A control panel stands on a post at the end of a hollow swinging arm. The arm is a welded box, 70 mm wide, with cables inside. This part is one of its two upright walls.

Datum: the pivot axis and the lower end of the pivot hub.
- Hub: 64 mm in diameter, touching the wall on the pivot axis.
- Post: 70 mm in diameter, standing on the arm's top at 362 mm, with the top at a height of 188 mm.
- Three open cross tubes pass through the arm: 89 mm in diameter at 86 mm, 96 high; 65 mm at 209 mm, 106 high; 44 mm at 309 mm, 115 high.
- A fixed stop bears on the outside at 60 to 85 mm, 168 to 187 high.
- The arm swings in an opening from 18 mm below the datum to 197 above.
- Load: panel and arm weigh an estimated 320 N at 390 mm; a 200 N push acts on the panel's top edge, at a height of 1360 mm.
- Left and right use the same part: 100 a year.

The wall carries the panel's weight and a push that acts far above the arm, so its depth matters more than its thickness. I laser-cut it from 3.04 mm S235. It is flat and has no handed features, so one part serves both sides.

It is 188 mm deep at the hub, which gives a long weld there. From 73 mm on, the lower edge rises and leaves 120 mm at the end. The end lies at 397 mm, flush with the post.

Three holes take the cross tubes, which are welded in and keep the cable space closed. In holes of exactly the tubes' diameters, a tube slightly over size would not go in. So they are cut 0.5 mm larger, at 89.5, 65.5 and 44.5 mm; the weld closes the gap. The smallest hole lies at the most stressed section of the three. There the moment is 200 x 1.24 + 320 x 0.081 = 274 N m, and the two walls alone have 18 200 mm³: 15 N/mm².

Above the largest hole, 27 mm of plain sheet remains below the stop's contact area, so the stop bears on solid wall. The arm is powder-coated after welding.

The part in build123d (millimetres):

```python
"""Arm side. x runs along the arm from the pivot axis; z is 175 at the hub's lower end, so heights here are 175 more than in the brief."""

from build123d import *

PLATE = 3.04  # thickness of the wall, 11 gauge
ARM_REACH = 362
ARM_W = 70
ARM_Z = (175, 363)
ARM_TIP = 243
ARM_KINK = 73
ARM_HOLES = {"Large": (86, 271, 89), "Middle": (209, 281, 65), "Small": (309, 290, 44)}  # place, height, outside of the tube
TUBE_GAP = 0.5  # by which a hole is larger than its tube
X = Vector(1, 0, 0)
Y = Vector(0, 1, 0)
CUT = Mode.SUBTRACT


def about(half, middle=0):
    return middle - half, middle + half


def extent(span):
    return span[1] - span[0]


def facing(at, way, x_dir=None):
    """The place at a point with its z along way."""
    return Plane(at, x_dir=x_dir or (Y if abs(way.X) > 0.5 else X), z_dir=way).location


def rounds(d, starts, way, length, mode=Mode.ADD):
    with Locations([facing(at, way) for at in starts]):
        Cylinder(d / 2, length, align=(Align.CENTER, Align.CENTER, Align.MIN), mode=mode)


def across(axis, at):
    """The sketch plane square to an axis; it is drawn on in (y, z), (x, z) or (x, y)."""
    return Plane.YZ.offset(at) if axis == X else Plane.XZ.offset(-at) if axis == Y else Plane.XY.offset(at)


def outline(plane, corners):
    with BuildSketch(plane) as sketch:
        Polygon(*[c[:2] for c in corners], align=None)
        for u, v, r in (c for c in corners if len(c) > 2 and c[2]):
            fillet(sketch.vertices().sort_by_distance((u, v, 0))[0], r)
    return sketch.sketch


def prism(axis, corners, span, mode=Mode.ADD):
    """An outline of corners (u, v) or (u, v, radius), extruded along an axis."""
    extrude(outline(across(axis, min(span)), corners), abs(extent(span)), dir=axis, mode=mode)


end = ARM_REACH + ARM_W / 2
with BuildPart() as p:
    prism(Y, [(0, ARM_Z[0]), (ARM_KINK, ARM_Z[0]), (end, ARM_TIP, 6), (end, ARM_Z[1]), (0, ARM_Z[1])], about(PLATE / 2))
    for x, z, d in ARM_HOLES.values():
        rounds(d + TUBE_GAP, [(x, -PLATE / 2, z)], Y, PLATE, CUT)

result = p.part
```
